Air at 6 bar opens the tool clamp of a spindle through two equal pistons on one rod, in a 90 mm bore, about once a minute for two shifts a day. Each screws onto 10 mm of M16 × 1 thread and tightens against a 19 mm shoulder; it pushes with up to 3.7 kN. The rear one works in a chamber 23 mm long, travels exactly 10 mm and stops on the flat wall at each end, while air enters the chamber at its rim. We need 600 a year.

A 23 mm chamber and 10 mm of travel leave 13 mm for the length over the stops. I turn the piston from aluminium, which keeps the moving mass low, and anodise it.

The 30 mm hubs stand 2.5 mm proud on both sides and do the stopping. Without them the whole disc would lie on the wall, and air from the rim could not get behind it. The disc is 8 mm thick and 89.5 mm across, so it never touches the bore. A groove 4 mm wide with an 85 mm root takes an 85 × 3 O-ring, squeezed by 0.5 mm.

The thread runs through all 13 mm, and 10 of them engage. At 3.7 kN their shear is about 3,700 / (π × 16 × 10 / 2) = 15 MPa. Two 4 mm holes in one face take a pin spanner.

The part in OpenSCAD (millimetres):

```openscad
// Piston.

$fn = 192;

eps = 0.01;

BORE = 90;
PISTON_L = 13;
PISTON_HUB = 2.5;
PISTON_OUT = [  // diameter, y
    [30, 0],
    [30, PISTON_HUB],
    [BORE - 0.5, PISTON_HUB],
    [BORE - 0.5, PISTON_L - PISTON_HUB],
    [30, PISTON_L - PISTON_HUB],
    [30, PISTON_L]
];
PISTON_THREAD = 16;  // M16 x 1
PISTON_GROOVE = [4.5, 4, BORE, 85];  // y, width, mouth, root

// pin spanner
PISTON_HOLES_CIRCLE = 24;  // radius
PISTON_HOLES_COUNT = 2;
PISTON_HOLES_D = 4;
PISTON_HOLES_DEPTH = 4;


module turn(outside, bore) {
    rotate_extrude()
        polygon(concat(
            [for (p = outside) [p[0] / 2, p[1]]],
            [[bore / 2, outside[len(outside) - 1][1]], [bore / 2, outside[0][1]]]
        ));
}

module groove(y, width, mouth, root) {
    rotate_extrude()
        translate([root / 2, y])
            square([(mouth - root) / 2, width]);
}

module drill(r, count, face, d, depth) {
    for (k = [0 : count - 1])
        rotate([0, 0, k * 360 / count])
            translate([r, 0, face - depth])
                cylinder(d = d, h = depth + eps);
}


// The piston's axis lies along y.
rotate([-90, 0, 0])
    difference() {
        turn(PISTON_OUT, PISTON_THREAD);
        groove(PISTON_GROOVE[0], PISTON_GROOVE[1], PISTON_GROOVE[2], PISTON_GROOVE[3]);
        drill(PISTON_HOLES_CIRCLE, PISTON_HOLES_COUNT, PISTON_L - PISTON_HUB,
              PISTON_HOLES_D, PISTON_HOLES_DEPTH);
    }
```
